One crankshaft moves both legs and both arms of a walking toy. Design the crank for its ends: a single part that fits either end, with the two legs half a turn apart.

Positions run outward along the shaft from the toy's middle.

- The steel shaft is 2.5 mm across and ends at 10. It is knurled where the crank sits, and the knurl stands 0.15 over that size. A flat 0.85 from its axis runs its full length.
- The crank starts at 6.4, against the clutch parts.
- It turns in a 5.55 bore in the gearbox wall, from 6.6 to 8.9.
- The arm's link lies between 9.25 and 10.85 and needs 1.5 of throw. Its eye will suit your size, and it goes on from outside.
- The leg's lever lies between 11.2 and 13.6. It has a slot 4.2 wide and needs 1.75 of throw, 73 degrees from the arm's throw.

Speed is 100 rpm, torque up to 30 mN m. A forced leg can put 220 N on the lever's contact. We need 400,000 a year.

Everything sits on one stepped acetal moulding: a 5.4 journal, an 8.8 eccentric for the arm and a 4 mm pin for the leg. Acetal slides well in the gearbox and is stiff enough for the pin.

- **Pin:** the lever bears about 1.35 mm out from the eccentric. 220 N gives 297 N mm on 6.3 mm³, or 47 MPa, below acetal's yield of about 65. The pin is solid, because the shaft's bore stops short of it.
- **Eccentric:** its 4.4 radius encloses both the journal and the pin. The link slips on over the pin, and the mould can part between journal and eccentric without slides.
- **Clocking:** the bore is 0.02 under the plain shaft and 0.17 under its knurl, which bites in and grips, and it has the same flat. The leg's pin stands a quarter turn from that flat. Turned end for end, the same part therefore puts its pin half a turn round.

The gate is on the pin's free end, away from the running faces.

The model, in OpenSCAD:

```openscad
// Crank. Journal, eccentric for the arm's link, and the pin for the leg's lever.

$fn = 96;
eps = 0.01;

function around(radius, degrees) = [radius * cos(degrees), radius * sin(degrees)];

PLAY = 0.1;
LEAD_IN = 0.3;
TIGHT = 0.02;  // a hole under a pin's wire; the knurl stands 0.15 over the wire and is drawn plain
LEVER_X = 11.2;
LEVER_T = 2.4;
CRANKSHAFT_D = 2.5;
CRANKSHAFT_HALF = 10;
CRANKSHAFT_FLAT = 0.85;  // from the axis: it clocks the two cranks half a turn apart
CRANK_JOURNAL_D = 5.4;
CRANK_X = 6.4;
CRANK_THROW = 1.75;
CRANK_PIN_D = 4;
ECCENTRIC_D = 8.8;
ECCENTRIC_X = [9.1, 11];
CRANK_PIN_END = LEVER_X + LEVER_T - PLAY;
ECCENTRIC = around(1.5, 17);  // square to the arm's link, with the leg's pin at the top
CHAMFER = 0.25;

// A round post along x, centred on at = [y, z], with a chamfer at its end.
module pin(at, d, start, end, chamfer = 0) {
    length = abs(end - start);
    translate([start, at[0], at[1]])
        rotate([0, end > start ? 90 : -90, 0])
            hull() {
                cylinder(d = d, h = length - chamfer);
                cylinder(d = d - 2 * chamfer, h = length);
            }
}

// A hole along x with a lead-in at its start.
module bore(d, start, end) {
    r = d / 2;
    length = end - start;
    translate([start, 0, 0])
        rotate([0, 90, 0])
            rotate_extrude()
                polygon([[0, -eps], [r + LEAD_IN, -eps], [r + LEAD_IN, 0], [r, LEAD_IN], [r, length], [0, length]]);
}

// A press fit on the crankshaft, with a lead-in at its start.
module flatted_bore(start, end) {
    far = CRANKSHAFT_D;
    difference() {
        bore(CRANKSHAFT_D - TIGHT, start, end);
        // the outline of the bore's flat, in (x, y)
        linear_extrude(height = 2 * far, center = true)
            polygon([
                [start - 2 * eps, CRANKSHAFT_FLAT + LEAD_IN],
                [start, CRANKSHAFT_FLAT + LEAD_IN],
                [start + LEAD_IN, CRANKSHAFT_FLAT],
                [end + LEAD_IN, CRANKSHAFT_FLAT],
                [end + LEAD_IN, far],
                [start - 2 * eps, far]
            ]);
    }
}

module crank() {
    x0 = ECCENTRIC_X[0];
    x1 = ECCENTRIC_X[1];
    difference() {
        union() {
            pin([0, 0], CRANK_JOURNAL_D, x0 + eps, CRANK_X, CHAMFER);
            pin(ECCENTRIC, ECCENTRIC_D, x0, x1);
            pin([0, CRANK_THROW], CRANK_PIN_D, x1 - eps, CRANK_PIN_END, CHAMFER);
        }
        flatted_bore(CRANK_X, CRANKSHAFT_HALF);
    }
}

crank();
```
